Air duct in a flat cleaning robot, from a removable dust unit to its suction fan. Zero is the centre of the fan's inlet on the fan's top face; y runs toward the unit, z up; mm.

- Fan inlet Ø24, sealed by a 3 thick foam ring that wants about 1 of squeeze.
- Unit's port: x −18 to 14, z 0 to 7.5, in a wall at y 70.5. Foam 5 thick seals it, squeezed by 1.3. The unit overshoots by 1.2 as it latches.
- The foam frame is 44 wide and reaches from z −4 to 13.
- Hangs from bosses that end at z 5.8: (−24.5, 53), (24.5, 17), (24.5, −15), screws of 2.2 from below.
- Ribs of the cover above at z 13.3; a chassis wall below at z −5, near y 68.
- Suction 2 kPa, dry filtered air.
- 60,000 a year.

Height is scarce: about 11 mm between the fan's seal and the ribs. The duct therefore goes wide and flat, with a passage about 35 mm wide and 6.5 mm high at the fan. That is some 230 mm², close to the port's 240 mm², so it is no real bottleneck.

It is one ABS moulding. The passage widens all the way to the unit's end, so a single slide can core it, and no lid has to be glued on. Walls run from about 2.3 to 1.4 mm because of that taper. Suction on the roof is only about 6 N, which they carry easily.

The underside sits 2 mm above the fan, which squeezes the 3 mm ring by 1 mm. Toward the unit the floor slopes down to meet the port's lower edge. A flange 45 mm wide and 17 mm high backs the foam frame. Its face is 3.7 mm from the unit's wall, and 2.5 mm at overshoot, so only foam touches. Three ears, 1.8 mm thick, meet the bosses.

CAD program (build123d, mm):

```python
"""Duct, placed as in the robot: the brief's zero lies at (52, -29, 56.5) here; the axes run the same way."""

from math import acos, atan2, cos, degrees, dist, radians, sin, tan
from build123d import *

def polar(radius, angle, centre=(0, 0)):
    return centre[0] + radius * cos(radians(angle)), centre[1] + radius * sin(radians(angle))


def bearing_of(a, b):
    return degrees(atan2(b[1] - a[1], b[0] - a[0]))


THIN = 1.8
DRAFT = 0.6
COVE = 1
BIG, SMALL = 2.9, 2.2  # tapping screws
CLEAR = {BIG: 3.2, SMALL: 2.5}
FAN = (52, -29)
FAN_INLET_R = 12
DUCT_Z, DUCT_HALF, DUCT_END, DUCT_EAR_Z = (58.5, 68.7), 19.8, 37.8, 60.5
DUCT_SCREWS = [(27.5, 24), (76.5, -12), (76.5, -44)]
UNIT_TOP = 69.5
OUTLET = (34, 56.5, 66, 64)


def discs(places, radius):
    with BuildSketch() as s:
        with Locations(*places):
            Circle(radius)
    return s.sketch


def outline(*corners, r=0):
    """A polygon. A third number on a corner rounds it; r rounds the others."""
    turning = sum(a[0] * b[1] - b[0] * a[1] for a, b in zip(corners, corners[1:] + corners[:1]))
    with BuildSketch() as s:
        Polygon(*[c[:2] for c in (corners if turning > 0 else corners[::-1])], align=None)
        for c in corners:
            if radius := c[2] if len(c) > 2 else r:
                fillet(s.vertices().sort_by_distance((*c[:2], 0))[0], radius)
    return s.sketch


def rect(x0, y0, x1, y1, r=0):
    return outline((x0, y0), (x1, y0), (x1, y1), (x0, y1), r=r)


def hull(*circles, grow=0):
    """The outline of a band round circles (x, y, r) that are listed anticlockwise."""
    rings = [(c[:2], c[2] + grow) for c in circles]
    pairs = list(zip(rings, rings[1:] + rings[:1]))
    normals = [bearing_of(a, b) - degrees(acos((ra - rb) / dist(a, b))) for (a, ra), (b, rb) in pairs]
    with BuildSketch() as s:
        with BuildLine():
            for k, ((a, ra), (b, rb)) in enumerate(pairs):
                start, sweep = normals[k - 1], (normals[k] - normals[k - 1]) % 360
                ThreePointArc(*(polar(ra, start + sweep * t, a) for t in (0, 0.5, 1)))
                Line(polar(ra, normals[k], a), polar(rb, normals[k], b))
        make_face()
    return s.sketch


def union(sketches):
    first, *rest = sketches
    return first + rest if rest else first


SIDE = Plane.YZ


def prism(sketch, start, end, angle=DRAFT, on=Plane.XY):
    """The sketch extruded from start to end, narrowing by the draft angle as it goes."""
    solids = []
    for face in sketch.faces():
        solid = Solid.extrude(face.moved(Pos(0, 0, start)), (0, 0, end - start))
        if angle:
            sides = [f for f in solid.faces() if abs(f.normal_at().Z) < 0.5]
            solid = solid.draft(sides, Plane((0, 0, start), z_dir=(0, 0, end - start)), angle)
        solids.append(solid.moved(on.location))
    return solids


def revolved(profile, at=((0, 0),), on=Plane.XY):
    """A profile of (r, z) corners turned about upright axes."""
    solid = Solid.revolve(outline(*profile).face().moved(Plane.XZ.location), 360, Axis.Z).rotate(Axis.Z, 97)
    return [solid.moved(on.location * Pos(*place)) for place in at]


def common(solids, others):
    return [piece for a in solids for b in others if (found := a & b) for piece in found.solids()]


def pad(sketch, start, end, angle=DRAFT, on=Plane.XY):
    add(prism(sketch, start, end, angle, on))


def pad_both_ways(sketch, start, parting, end, on=Plane.XY, mode=Mode.ADD):
    """Drafted away from a parting line on either side."""
    halves = prism(sketch, parting, start, on=on) + prism(sketch, parting, end, on=on)
    add(halves[0].fuse(*halves[1:]).solids(), mode=mode)


def pocket(sketch, start, end, angle=DRAFT, on=Plane.XY):
    add(prism(sketch, start, end, angle, on), mode=Mode.SUBTRACT)


def turn(*profile, at=((0, 0),), on=Plane.XY, mode=Mode.ADD):
    add(revolved(profile, at, on), mode=mode)


def holes(places, d, start, end, on=Plane.XY, lead=0.0, angle=0):
    """Holes with a lead-in chamfer at the start; drafted ones have their size at half depth."""
    step, flare = lead if end > start else -lead, abs(end - start) / 2 * tan(radians(angle))
    mouth = [(d / 2 + flare + lead, start), (d / 2 + flare, start + step)] if lead else [(d / 2 + flare, start)]
    turn((0, start), *mouth, (d / 2 - flare, end), (0, end), at=places, on=on, mode=Mode.SUBTRACT)


def duct_bore():
    x, y = FAN
    side = outline((y - 20, DUCT_Z[0] + 2.1), (10, DUCT_Z[0] + 1.5), (DUCT_END, OUTLET[1]), (DUCT_END, DUCT_Z[1] - 1.4), (y - 20, DUCT_Z[1] - 2.3))
    bore, = common(prism(side, x - 25, x + 25, 0, SIDE), prism(hull((x, y, DUCT_HALF - 2.3), (x, y + 90, DUCT_HALF - 1.3)), 50, 70, 0))
    return [bore.fillet(COVE, [edge for edge in bore.edges() if edge.bounding_box().size.Y > 1])]


x, y = FAN
with BuildPart() as p:
    pad(outline((y - 22, DUCT_Z[0]), (10, DUCT_Z[0]), (DUCT_END, OUTLET[1] - THIN), (DUCT_END, DUCT_Z[1]), (y - 22, DUCT_Z[1])), x - 25, x + 25, 0, SIDE)
    pad_both_ways(hull((x, y, DUCT_HALF), (x, y + 100, DUCT_HALF + 0.6)), 50, DUCT_EAR_Z, 70, mode=Mode.INTERSECT)
    pad_both_ways(rect(x - 22.5, DUCT_END - 2, x + 22.5, DUCT_END + 1), OUTLET[1] - 4, DUCT_EAR_Z, UNIT_TOP)
    pocket(rect(0, DUCT_END, 100, DUCT_END + 5), 50, 70, 0)
    pad(union([hull((ex, ey, 3), (x, max(ey, y), 3)) for ex, ey in DUCT_SCREWS]) - discs(DUCT_SCREWS, CLEAR[SMALL] / 2), DUCT_EAR_Z, DUCT_EAR_Z + THIN, 0)
    add(duct_bore(), mode=Mode.SUBTRACT)
    holes([FAN], 2 * FAN_INLET_R, DUCT_Z[0], DUCT_Z[0] + 3)

result = p.part
```
